This fitting joins a drone's landing leg to the underside of its hub. The leg is a carbon tube, 15.9 mm across, leaning outward 18° from the vertical. Where its axis meets the hub's lower face is the datum. Two M4 screws come down through the hub 9 and 31 mm inward of it and stand 9 mm out of that face. In a 10 g landing the ground pushes up with 340 N at a point 149 mm outboard and 459 mm below the datum. The leg must be replaceable together with its fitting, and must stay in even if its glue fails. Expect rain and grit. We build 240 a year.

The push acts far outboard, so the socket is levered off the hub: about 47 N m about its outer edge. The inner screw, 43 mm from that edge, takes roughly 0.9 kN, well within an M4. That is why the body runs 37 mm inward as a low heel, 14 mm high, with threads 10 mm deep.

The leg sits 23 mm deep in a 16 mm bore, with 3 mm of wall at the sides. The 0.06 mm left all round is for epoxy, which takes out the play. An M4 cross bolt holds the leg if the bond lets go. It runs fore and aft, so its holes in the tube lie where sideways bending stresses it least.

Aluminium 6061 is milled to the outline at 22 mm width; the sloping bore and the threads are drilled in a jig. A 9 mm cross hole lightens the heel between the screws.

The part in build123d (millimetres):

```python
"""Leg socket."""

import math
from build123d import *

UP = (0, 0, 1)
AFT = (1, 0, 0)
PITCH = {2: 0.4, 2.5: 0.45, 3: 0.5, 4: 0.7, 5: 0.8, 6: 1.0}  # ISO metric coarse
CLEAR = {2: 2.4, 2.5: 2.9, 3: 3.4, 4: 4.5, 5: 5.3, 6: 6.6}
LEG_LEAN = 18
LEG_BORE, LEG_INSET, LEG_BOLT = 16, 13, 24  # the bore's inner end and the bolt lie so far down the leg's axis from the hub's face
SOCKET_THREAD = 10.1
HEEL_HOLE = 9
SOCKET_W, SOCKET_L, SOCKET_BACK, SOCKET_HEEL, SOCKET_SCREWS = 22, 36, -37, 14, (-9, -31)


def at(point, out=UP):
    """A place on a face, with z pointing out of the material."""
    return Location(Plane(origin=point, z_dir=out))


def on_face(points, z, out=UP):
    return [at((x, y, z), out) for x, y in points]


def rounded_outline(*points):
    """A flat outline from (x, y) or (x, y, corner radius)."""
    with BuildSketch() as sketch:
        Polygon(*[p[:2] for p in points], align=None)
        for x, y, *radius in points:
            if radius:
                fillet(sketch.vertices().sort_by_distance((x, y))[0], radius[0])
    face = sketch.sketch.face()
    return face if face.normal_at().Z > 0 else -face


def drilled(places, diameter, depth=None):
    with Locations(*places):
        Hole(diameter / 2, depth)


def tapped(places, size, depth):
    """Blind threads, drilled three pitches deeper."""
    drilled(places, size, depth)
    drilled(places, size - PITCH[size], depth + 3 * PITCH[size])


LEG_WAY = Vector(0, math.sin(math.radians(LEG_LEAN)), -math.cos(math.radians(LEG_LEAN)))


def socket_outline():
    """Seen along x: outward, up."""
    along, across = Vector(LEG_WAY.Y, LEG_WAY.Z), Vector(-LEG_WAY.Z, LEG_WAY.Y) * (SOCKET_W / 2)
    outer, inner = along * SOCKET_L + across, along * SOCKET_L - across
    return rounded_outline((SOCKET_BACK, 0), (SOCKET_BACK, -SOCKET_HEEL, 3), (inner.X - 12, -SOCKET_HEEL, 8), (inner.X, inner.Y, 1), (outer.X, outer.Y, 1), (SOCKET_W / 2 / -LEG_WAY.Z, 0))


with BuildPart() as socket:
    extrude(Plane.YZ * socket_outline(), SOCKET_W / 2, both=True)
    drilled([at(LEG_WAY * SOCKET_L, LEG_WAY)], LEG_BORE, SOCKET_L - LEG_INSET)
    drilled([at(LEG_WAY * LEG_BOLT + Vector(SOCKET_W / 2, 0, 0), AFT)], CLEAR[4])
    drilled([at((SOCKET_W / 2, sum(SOCKET_SCREWS) / 2, -SOCKET_HEEL / 2), AFT)], HEEL_HOLE)
    tapped(on_face([(0, y) for y in SOCKET_SCREWS], 0), 4, SOCKET_THREAD)

result = socket.part
```
